A diffusion pump condenses oil vapour on its water-cooled wall. This part carries the cooling water round the upper half, 300 a year. Depths count down from the valve face.

- Wall: round, stainless 304. It widens from 153 mm outside at 26 mm depth to 206 mm at 85 mm, stays so to 140 mm, then narrows to 153 mm at 208 mm. The corners are well rounded.
- Start: a water fitting at the front, 47 mm deep, with an 8.8 mm bore and, in its right side, a 6.1 mm hole whose centre is 91 mm from the pump's axis.
- End: a sleeve at the back, 147 mm deep and about 105 mm from the axis, 20 mm long with a 6.2 mm bore. The next length of the circuit fills its other half.
- A copper bar inside the wall, 102 mm deep and 45° to the right of the front, needs cooling directly behind it.
- Water: 1 L/min at up to 4 bar, 15 to 25 °C at entry.
- Room: inside the 229 mm flange above.
- Tube is bought in 6 m lengths.

Water has to cool as much of a curved wall as possible, without a second shell to weld. I wind soft copper tube onto the wall and braze it along its length. Copper carries the heat well and follows the bulge by hand.

The fitting and the sleeve ask for 6 mm tube. With a 1 mm wall the bore is 4 mm, and 1 L/min flows at 16.7 cm³/s / 0.126 cm² = 1.3 m/s. At 4 bar the wall sees only 0.4 × 2 / 1 = 0.8 MPa.

Five and a half turns lead from the front fitting to the sleeve at the back, mostly 17 to 20 mm apart in height. One of them crosses behind the copper bar at its own height. The length is about 3.5 m, so one bought tube is enough.

The tube lies about 0.15 mm off the wall, which is the gap for the braze. It lifts away only at its two ends, to enter the fitting and the sleeve. Over the bulge it measures 218 mm, inside the flange.

The part in build123d (millimetres):

```python
"""Upper coil. Z runs up the pump's axis, with the valve face at z = 458; the front is at -Y and the right at +X."""

from functools import cache
from math import atan, cos, sqrt
from build123d import *

BORE = 150
WALL, BULGE_R, KNUCKLE = 1.5, 101.5, 40
R_IN = BORE / 2
NECK_Z = 432
BULGE_TOP = 373
BULGE_LOW = 318
WAIST_Z = 250
TUBE_D = 6
TUBE_WALL = 1
BRAZE_GAP = 0.15
COIL_LIFT = TUBE_D / 2 + BRAZE_GAP
COIL_HEIGHTS = (407, 398, 390, 381, 372, 363, 355, 346, 337, 328, 317, 305,
                296, 287, 279, 270, 262, 253, 246, 235, 231, 218, 219, 202)  # each half turn, from the right (+X); the first 11 are this part's, the rest the next length's
COIL_LEAD = 35  # degrees from a fitting until the tube lies on the wall
STRAIGHT = 10
SLEEVE_D = 8
SLEEVE_L = 20
SPLICE_Z, SPLICE_AT = 311, 11  # tube comes in 6 m lengths, so a sleeve lies at the back, ahead of this half turn
INLET_Z = 411
FITTING_SIDE = 5
BSP_CORE = 8.8
NECK_SLOPE = (BULGE_R - R_IN) / (NECK_Z - BULGE_TOP)
INLET_R = R_IN + (NECK_Z - INLET_Z) * NECK_SLOPE + WALL / cos(atan(NECK_SLOPE))
X = Vector(1, 0, 0)
Z = Vector(0, 0, 1)


def radial(turn, r, z):
    """A plane that faces outward at that bearing, with its y upward."""
    out = X.rotate(Axis.Z, turn)
    return Plane(out * r + Z * z, x_dir=Z.cross(out), z_dir=out)


def tube_section(path, d, bore):
    with BuildSketch(Plane(path @ 0, z_dir=path % 0)) as section:
        Circle(d / 2)
        Circle(bore / 2, mode=Mode.SUBTRACT)
    return section.sketch


@cache
def coil_envelope():
    """The casing's outline at the middle of the tube, as (radius, height)."""
    with BuildLine() as inside:
        FilletPolyline((R_IN, 0), (R_IN, WAIST_Z), (BULGE_R, BULGE_LOW), (BULGE_R, BULGE_TOP), (R_IN, NECK_Z), radius=KNUCKLE)
    return inside.wire().offset_2d(WALL + COIL_LIFT, side=Side.RIGHT, closed=False)


def on_casing(z, turn):
    return radial(turn, coil_envelope().intersect(Axis((0, z, 0), X))[0].X, z).origin


def lying(z, turn, climb=0):
    """A point of the tube on the casing, with its heading."""
    return on_casing(z, turn), (radial(turn, 0, 0).x_dir + Z * climb).normalized()


def two_arcs(a, leave, b, arrive):
    """The pair of tangent arcs that leaves a and arrives at b along these headings."""
    chord, spread = b - a, 2 - 2 * leave.dot(arrive)
    lean = chord.dot(leave + arrive)
    joint = (a + b + (leave - arrive) * (sqrt(lean ** 2 + spread * chord.dot(chord)) - lean) / spread) / 2
    first = Edge.make_tangent_arc(a, leave, joint)
    return [first, Edge.make_tangent_arc(joint, first % 1, b)]


def casing_turns(first, last, before, after):
    """Half turns on the casing, led in and out through points with their headings."""
    ends = [lying(COIL_HEIGHTS[k], 180 * k) for k in range(first, last)]
    leads = [*zip(before, [*before[1:], ends[0]]), *zip([ends[-1], *after], after)]
    return [Edge.make_tangent_arc(*a, b[0]) for a, b in zip(ends, ends[1:])] + [arc for a, b in leads for arc in two_arcs(*a, *b)]


def splice(along):
    return on_casing(SPLICE_Z, 90) + Vector(-along, (SLEEVE_D - TUBE_D) / 2)


def upper_coil_path():
    """From the inlet fitting over the bulge to the sleeve at the back."""
    inlet = Vector(0, -INLET_R - FITTING_SIDE, INLET_Z)
    with BuildLine() as path:
        Line(inlet + X * BSP_CORE / 2, inlet + X * STRAIGHT)
        add(casing_turns(0, SPLICE_AT, [(inlet + X * STRAIGHT, X), lying(INLET_Z, COIL_LEAD - 90)],
                         [lying(SPLICE_Z, 90 - COIL_LEAD), (splice(-SLEEVE_L / 2), -X)]))
        Line(splice(-SLEEVE_L / 2), splice(0))
    return path.wire()


path = upper_coil_path()

with BuildPart() as coil:
    sweep(tube_section(path, TUBE_D, TUBE_D - 2 * TUBE_WALL), path)

result = coil.part
```
